Four uprights join the lower deck of a small indoor robot to its top ring. Heights count from the deck's upper face.

- The ring's underside is at 491 mm. The uprights stand on a 340 mm square.
- On each upright's axis an M5 bolt comes up through the deck and reaches to 9 mm; another comes down through the ring and reaches 12 mm below its underside.
- A 5 mm dowel stands 6 mm out of the deck, 9 mm from the axis, to stop the upright turning.
- A shelf is fixed to the inner face at 162 mm, and a guide plate to the rear pair at 424 mm, both by M5 screws. Limit switches on one upright must be adjustable in height.
- Worst load: 285 N sideways at 424 mm, with both ends held.
- 40 a year.

Things have to be fixed to this upright at several heights, and some must slide. A slotted aluminium profile, 20 x 20 mm, gives that without drilling: nuts for M5 screws fit its 5.2 mm slots anywhere along the length. The same slot takes the 5 mm dowel, so no hole is needed for it either.

The side load bends the post by 285 × 424 × 67/491 = 16.5 N m. With about 7,600 mm⁴ of inertia and 10 mm to the outer face, that is 22 MPa, low for 6063-T6.

The profile is bought as bar and sawn to 491 mm. Its central bore is the core hole for M5, so each end only needs tapping. I tap 16 mm deep, which takes the 12 mm of the upper bolt with thread to spare. The length sets the ring's height, so all four are cut to the same stop.

The model, in CadQuery:

```python
"""Post."""

import cadquery as cq

PITCH = {3: 0.5, 4: 0.7, 5: 0.8, 6: 1, 8: 1.25}  # ISO metric coarse
PLATE_T = 4
DECK_Z = 156
RING_Z = 651
DECK_TOP = DECK_Z + PLATE_T
POST_W = 20
SLOT_W = 5.2
SLOT_LIP = 1.8
SLOT_DEEP = 6.5
POST_TAP = 16

face, length = POST_W / 2, RING_Z - DECK_TOP
half_slot = [(face + 1, SLOT_W / 2), (face - SLOT_LIP, SLOT_W / 2), (face - SLOT_LIP, 5.5), (6.6, 5.5), (face - SLOT_DEEP, 2.4)]
slot = (
    cq.Workplane("XY")
    .polyline(half_slot + [(x, -y) for x, y in half_slot[::-1]])
    .close()
    .extrude(length)
)

post = cq.Workplane("XY").rect(POST_W, POST_W).extrude(length).edges("|Z").fillet(1.5)
for i in range(4):
    post = post.cut(slot.rotate((0, 0, 0), (0, 0, 1), 90 * i))

post = (
    post.faces(">Z").workplane(origin=(0, 0, 0)).hole(5 - PITCH[5])
    .faces("<Z").workplane(origin=(0, 0, 0)).hole(5, POST_TAP)
    .faces(">Z").workplane(origin=(0, 0, 0)).hole(5, POST_TAP)
)

result = post
```
